This is the floor of a nutrunner's head, 20 a year, on which two spindle slides move apart and together. Take the centre of its top face as datum, x across and y to the rear. The slides are 100 mm long and 93.0 mm wide, clear 4.5 mm corners, have their centres at y = ±50 to ±110, and clasp the plate in a 15.1 mm gap; each brings 750 N m. Two uprights, 100 x 15 mm, stand at y = ±191, with M8 threads at x = ±13 and ±39 and 6 mm dowel holes at ±26. Handle brackets sit against the front edge, with M8 screws 22 mm either side of x = ±146, and a 400 N hand pulls down up to 305 mm in front. Sheet guards, 352 x 400 mm with 35 mm corners, stand above the rim. A handle cable passes near (-122, -122), and a small distributor hangs below (122, -158) on M4 screws 76 mm apart.

The slides set the thickness: 15 mm in a 15.1 mm gap leaves 0.1 mm of play. Rolled plate is not that even, so both faces are ground. The blank is laser-cut S355, 352 x 400 mm.

The slot is 320 mm long, which is the outer slide position plus half a slide at each end. It is 93.1 mm wide, again with 0.1 mm of play, and its corners have the 4.5 mm that the slides clear. Laser edges are too rough for a guide, so the slot is milled in the set-up that drills the dowel holes, which are reamed later with the uprights.

The rear corners are rounded to 35 mm like the guards. The front ones stay square, because the outer handle screws at x = ±168 need metal there. The hand's 122 N m works over only 7.5 mm, from screw to lower edge, so each M8 thread takes about 8.1 kN; they are 19 mm deep. A 30 x 44 mm window passes the cable. The plate is blackened.

The model, in CadQuery:

```python
"""Base plate. z = 0 is its underside; the brief's datum, the centre of the top face, is at z = 15."""

import cadquery as cq

LEAD_IN = 0.5  # chamfer at the mouths of reamed holes
PITCH = {3: 0.5, 4: 0.7, 5: 0.8, 6: 1, 8: 1.25, 10: 1.5, 12: 1.75, 16: 2}  # ISO 261
CORE = {3: 2.5, 4: 3.3, 5: 4.2, 6: 5, 8: 6.8, 10: 8.5, 12: 10.2, 16: 14}
CLEAR = {3: 3.4, 4: 4.5, 5: 5.5, 6: 6.6, 8: 9, 10: 11, 12: 13.5, 16: 17.5}  # ISO 273
HEAD_W, HEAD_D, HEAD_R = 352, 400, 35
FRAME_T = 15
FRONT_Y = -HEAD_D / 2
BASE_WINDOW, BASE_WINDOW_AT = (30, 44, 12), (-122, -122)  # for the handle buttons' cable
SHEET = 1.5
UPRIGHT_Y = HEAD_D / 2 - SHEET
UPRIGHT_SCREW_XS, UPRIGHT_DOWEL_XS = (-39, -13, 13, 39), (-26, 26)
PITCH_MIN = 100
PITCH_MAX = 220
CARRIER_L = PITCH_MIN
LINER_T = 1.5
TONGUE_W = 90
SLOT_R = 4.5
SLIDE_PLAY = 0.1
SLOT_W = TONGUE_W + 2 * LINER_T + SLIDE_PLAY
SLOT_L = PITCH_MAX + CARRIER_L
HANDLE_X = 146
HANDLE_SCREW_X = 22
DISTRIBUTOR_AT = (122, -158)


def pair(dx, x=0, y=0):
    return [(x - dx, y), (x + dx, y)]


def slab(w, l, r):
    return cq.Workplane("XY").box(w, l, FRAME_T, centered=(True, True, False)).edges("|Z").fillet(r)


UPRIGHT_SCREWS, UPRIGHT_DOWELS = [
    [(x, side * (UPRIGHT_Y - FRAME_T / 2)) for side in (-1, 1) for x in xs]
    for xs in (UPRIGHT_SCREW_XS, UPRIGHT_DOWEL_XS)
]
DISTRIBUTOR_SCREW_X = 38
DOWEL_D = 6 - 0.02  # Reamed under size, so that an m6 dowel is a press fit.
HANDLE_TAP_DEPTH = 19

part = (
    cq.Workplane("XY")
    .box(HEAD_W, HEAD_D, FRAME_T, centered=(True, True, False))
    .edges("|Z and >Y")
    .fillet(HEAD_R)
    .cut(slab(SLOT_W, SLOT_L, SLOT_R))
    .cut(slab(*BASE_WINDOW).translate((*BASE_WINDOW_AT, 0)))
)

part = (
    part.copyWorkplane(cq.Workplane("XY", origin=(0, 0, FRAME_T)))
    .pushPoints(UPRIGHT_SCREWS)
    .hole(CLEAR[8])
    .pushPoints(UPRIGHT_DOWELS)
    .cskHole(DOWEL_D, DOWEL_D + 2 * LEAD_IN, 90)
    .pushPoints(pair(DISTRIBUTOR_SCREW_X, *DISTRIBUTOR_AT))
    .hole(4)
)

result = (
    part.copyWorkplane(cq.Workplane("XZ", origin=(0, FRONT_Y, FRAME_T / 2)))
    .pushPoints(pair(HANDLE_SCREW_X, -HANDLE_X) + pair(HANDLE_SCREW_X, HANDLE_X))
    .cboreHole(CORE[8], 8, HANDLE_TAP_DEPTH, HANDLE_TAP_DEPTH + 3 * PITCH[8])
)
```
